Each end of our fuse cutout grips one copper or aluminium conductor, anywhere from 4 to 14.6 mm across, without loose adapters. This is the moving jaw. There are two in a cutout, so 40,000 a year.

It closes on a fixed seat, 24 mm along the conductor (x) and 42 mm across (y), with an M8 bolt through the middle. The seat has two grooves along x: radius 4.5 and 1.8 mm deep at y = -9, and radius 7.5 and 4.3 mm deep at y = 12. At both ends, on the middle line, it has a notch 10.5 mm wide and 9.5 deep that starts 7.6 mm from the bolt's axis.

Only one groove is used at a time, so the jaw will tilt. The bolt must not be bent by this, and the grooves must stay in line. The nut is tightened to 15 N m, about 9.4 kN. The bolt stands 36.5 mm out of the seat; washers and nut need 10.4 mm of it. It works outdoors, in salt air.

With a conductor in one groove only, the jaw rocks onto its opposite edge. For 14.6 mm the tilt is atan((14.6 - 8.6) / 33) = 10°. The design lets this happen: the back is a ridge of 14 mm radius, so the nut still bears on the bolt's axis, and the bolt passes through a 15 x 9 mm slot.

The grooves mirror those of the seat. With the faces touching they leave 3.6 and 8.6 mm, so 4 and 9 mm conductors, the smallest for each groove, are still gripped.

Two lugs, 6 mm wide and 8.5 long, run in the seat's notches. At full tilt the jaw stands 3.8 mm open at the bolt, so they still reach 4.7 mm in.

The keeper is thickest at the bolt, 12.5 mm, where bending peaks at 9,400 N x 12 x 21/33 mm = 72 N m, and thins toward its edges. Investment casting forms grooves, lugs, slot and ridge in one piece. Aluminium bronze, tinned, suits salt air.

CAD program (FreeCAD, mm):

```python
"""Clamp keeper."""

import math

import FreeCAD as App
import Part
from FreeCAD import Vector

BOLT_HOLE = 9
CLAMP_H = 24
CLAMP_W = 42
KEEPER_T = 12.5
KEEPER_SIDE = 6
ROCKER_R, ROCKER_H = 14, 2  # the keeper's round back: the nut bears on the bolt's axis however it tilts
GROOVES = [(-9, 4.5, 1.8), (12, 7.5, 4.3)]  # place, radius and depth, for a conductor of 4 to 9 or of 9 to 14.6 (6 AWG to 250 kcmil)
CLAMP_LUG = (4, 6, 8.5)
KEEPER_SLOT = 15


def rounded_rectangle(height, width, radius, z):
    x, y = height / 2 - radius, width / 2 - radius
    corners = ((x, y, 0), (-x, y, 90), (-x, -y, 180), (x, -y, 270))
    arcs = [Part.makeCircle(radius, Vector(cx, cy, z), Vector(0, 0, 1), a, a + 90) for cx, cy, a in corners]
    edges = []
    for arc, following in zip(arcs, arcs[1:] + arcs[:1]):
        edges += [arc, Part.makeLine(arc.Vertexes[-1].Point, following.Vertexes[0].Point)]
    return Part.Wire(edges)


keeper = Part.Face(rounded_rectangle(CLAMP_H, CLAMP_W, 2, 0)).extrude(Vector(0, 0, KEEPER_SIDE))
back = Part.makeLoft([
    rounded_rectangle(CLAMP_H, CLAMP_W, 2, KEEPER_SIDE),
    rounded_rectangle(21, 34, 2, KEEPER_T - ROCKER_H),
], True, True)
keeper = keeper.fuse(back).removeSplitter()

half = math.sqrt(ROCKER_R**2 - (ROCKER_R - ROCKER_H)**2)
start = Vector(-10, -half, KEEPER_T - ROCKER_H)
end = Vector(-10, half, KEEPER_T - ROCKER_H)
arc = Part.Arc(start, Vector(-10, 0, KEEPER_T), end).toShape()
rocker = Part.Face(Part.Wire([arc, Part.makeLine(end, start)])).extrude(Vector(20, 0, 0))
keeper = keeper.fuse(rocker).removeSplitter()

for y, radius, depth in GROOVES:
    keeper = keeper.cut(Part.makeCylinder(radius, CLAMP_H, Vector(CLAMP_H / 2, y, depth - radius), Vector(-1, 0, 0)))

length, width, height = CLAMP_LUG
for x in (-CLAMP_H / 2, CLAMP_H / 2 - length):
    keeper = keeper.fuse(Part.makeBox(length, width, height, Vector(x, -width / 2, -height)))
keeper = keeper.removeSplitter()

# the slot's tool stands 1 mm proud at both ends
reach = (KEEPER_SLOT - BOLT_HOLE) / 2
slot = Part.makeBox(BOLT_HOLE, 2 * reach, KEEPER_T + 2, Vector(-BOLT_HOLE / 2, -reach, -1))
slot = slot.multiFuse([
    Part.makeCylinder(BOLT_HOLE / 2, KEEPER_T + 2, Vector(0, y, -1)) for y in (-reach, reach)
]).removeSplitter()

result = keeper.cut(slot).removeSplitter()
Part.show(result)
```
